- Locates the battery of a small rental trolley on its rear shelf. The pack must lift in and out alone.
- Datum: shelf top under the pack's middle; x across, y rearward, mm.
- Pack: 262 × 68 × 78 at most, 3.2 kg, on 6 mm rubber pads. Rough van loading: count 5 g sideways.
- Castor nuts stand on the shelf, 8.7 diameter and 2 high, at x ±86 and ±124, y −15.5 and 22.5. Screw tips reach 4 above the shelf.
- A strap 40 wide goes over the pack and down its ends. M4 screws hold it, into nuts in the shelf on a rectangle of 284 × 24.
- A cross wall stands at y −37.5, the rear wall at y 52.
- Yearly need: 300.

The strap holds the pack down and at its ends, so the tray only has to stop it moving fore and aft. A floor with two upright lips does that, laser-cut from 1.5 mm DC01, folded, and spot-welded to the shelf.

The lips are 69 mm apart inside, 0.5 mm clear on each side of the largest pack, and 266 mm long. They are 28 mm high, enough to catch the pack above its pads. At 5 g it pushes with 157 N. Even if all of that acts at a lip's top edge, the bend sees 157 × 26.5 / 100 = 42 MPa.

Eight 11 mm holes let the castor nuts stand through, so the floor lies flat on the shelf. At each end the floor runs out as a 40 mm wide tab under the strap's foot, with clearance holes for the M4 screws.

CAD program (build123d, mm):

```python
"""Battery tray. Spot-welded to the castor shelf: the pack goes in and out alone."""

from build123d import *

WALL, PLATE = 1.5, 2  # the tray's sheet; the lips' overrun past each end of the pack, and the tabs' corner radius
BEND_R = 1  # inside radius of the folds
SIDES = (1, -1)  # left, right
ENDS = (-1, 1)  # front, rear
CORNERS = [(s, e) for e in ENDS for s in SIDES]
CLEAR = {3: 3.4, 4: 4.5, 5: 5.5, 6: 6.6}  # clearance holes for screws
WHEEL_W = 25
TRACK = 268
COLLAR_L = 8
MOTOR_X = TRACK / 2 - WHEEL_W / 2 - COLLAR_L
ARM_T = 4
ARM_W = 54
ARM_X = MOTOR_X + ARM_T - ARM_W / 2
CASTOR_X = 105
CASTOR_Y = 150
FRONT_CASTOR_Y = 155
CASTOR_HOLES = 38
BATTERY, BATTERY_Y, BATTERY_PLAY = (262, 68, 78), 146.5, 0.5  # the pack's largest sizes; its middle, from the trolley's middle; its play on each side
TRAY_LIP = 28
TRAY_NUT_HOLE = 11
STRAP_W, STRAP_END_X, STRAP_SCREWS = 40, 149, (284, 24)


def four(across, along, x=0, y=0):
    """The corners of a rectangle about (x, y)."""
    return [(x + s * across / 2, y + e * along / 2) for s, e in CORNERS]


CASTORS = [(s * CASTOR_X, CASTOR_Y) if e > 0 else (s * ARM_X, -FRONT_CASTOR_Y) for s, e in CORNERS]
CASTOR_SCREWS = [p for x, y in CASTORS for p in four(CASTOR_HOLES, CASTOR_HOLES, x, y)]
REAR_CASTOR_SCREWS = [(x, y) for x, y in CASTOR_SCREWS if y > 0]


def folded(path, thickness, radius):
    """The section of a folded strip. One face follows the path, and the metal lies to its left."""
    path = [Vector(p) for p in path]
    left = [Vector(0, 0, 1).cross(b - a).normalized() for a, b in zip(path, path[1:])]
    mitres = [left[0], *((a + b) / (1 + a.dot(b)) for a, b in zip(left, left[1:])), left[-1]]
    other = [p + m * thickness for p, m in zip(path, mitres)]
    with BuildSketch(mode=Mode.PRIVATE) as section:
        Polygon(*path, *other[::-1], align=None)
        for k in range(1, len(path) - 1):
            outside, inside = (path[k], other[k]) if left[k - 1].cross(left[k]).Z > 0 else (other[k], path[k])
            fillet(section.vertices().sort_by_distance(inside)[0], radius)
            fillet(section.vertices().sort_by_distance(outside)[0], radius + thickness)
    return section.sketch


half = BATTERY[1] / 2 + BATTERY_PLAY + WALL
with BuildPart() as tray:
    with BuildSketch(Plane.YZ):
        add(folded([(-half, TRAY_LIP), (-half, 0), (half, 0), (half, TRAY_LIP)], WALL, BEND_R))
    extrude(amount=BATTERY[0] / 2 + PLATE, both=True)
    with BuildSketch():
        RectangleRounded(2 * STRAP_END_X, STRAP_W, PLATE)
    extrude(amount=WALL)
    with Locations(*four(*STRAP_SCREWS)):
        Hole(CLEAR[4] / 2)
    with Locations(*[(x, y - BATTERY_Y) for x, y in REAR_CASTOR_SCREWS]):  # the castors' clinch nuts stand through
        Hole(TRAY_NUT_HOLE / 2)

result = tray.part
```
